- A clamping nut sits in a round socket on the street side of a letterbox frame. This piece shuts the socket for good, against rain and anyone with a tool.
- Datum: centre of the socket's rim.
- Socket: black ABS, 15.4 mm outside, 12.8 mm inside, 3.8 mm deep.
- Nut head: 12.6 mm across, its top 1.0 mm below the rim. It must not lift by more than 0.3 mm when the fitter pushes on the screw from behind.
- Screw tip: up to 1.3 mm below the rim, on the axis.
- Above the rim, a rubber seal leaves 1.6 mm free.
- No glue that needs time to cure.
- Two for each plate, 200,000 a year.

Ultrasonic welding closes the socket in one stroke with no curing, and it wants like plastics, so the cover is black ABS, injection moulded.

It is a disc of the socket's own 15.4 mm diameter and 1.2 mm thick, which stays below the rubber seal. Under it a ring 12.6 mm across drops 0.8 mm into the socket. The ring centres the cover before welding, and stops the nut's head after 0.2 mm of lift. It is hollow in the middle, clear of the screw.

A small pointed ridge, 0.4 mm high and 0.7 mm wide, runs round the underside over the middle of the socket's 1.3 mm wall. It concentrates the vibration, melts first and makes a continuous joint, which keeps water out and leaves nothing to unscrew.

The part in FreeCAD (millimetres):

```python
"""Nut cover. Shuts a sleeve nut's socket against rain and tampering, and holds the nut in. Origin: middle of the underside."""

import FreeCAD as App
import Part
from FreeCAD import Vector

PLAY = 0.2  # of the slip fits
SOCKET_D = 15.4
COVER_T = 1.2
SPIGOT_H = 0.8
SPIGOT_T = 1.5
RIDGE_H, RIDGE_W = 0.4, 0.7  # energy director of the cover's ultrasonic weld
NUT_HEAD_D = 12.6

seam_r = (SOCKET_D + NUT_HEAD_D + PLAY) / 4
cover = Part.makeCylinder(SOCKET_D / 2, COVER_T)
spigot_base = Vector(0, 0, -SPIGOT_H)
spigot = Part.makeCylinder(NUT_HEAD_D / 2, SPIGOT_H, spigot_base).cut(
    Part.makeCylinder(NUT_HEAD_D / 2 - SPIGOT_T, SPIGOT_H, spigot_base)
)
# drawn as moulded: this ridge melts where it overlaps the socket's rim
ridge_profile = Part.makePolygon([
    Vector(seam_r - RIDGE_W / 2, 0, 0),
    Vector(seam_r, 0, -RIDGE_H),
    Vector(seam_r + RIDGE_W / 2, 0, 0),
    Vector(seam_r - RIDGE_W / 2, 0, 0),
])
ridge = Part.Face(ridge_profile).revolve(Vector(0, 0, 0), Vector(0, 0, 1), 360)

result = cover.fuse(spigot).fuse(ridge).removeSplitter()
Part.show(result)
```
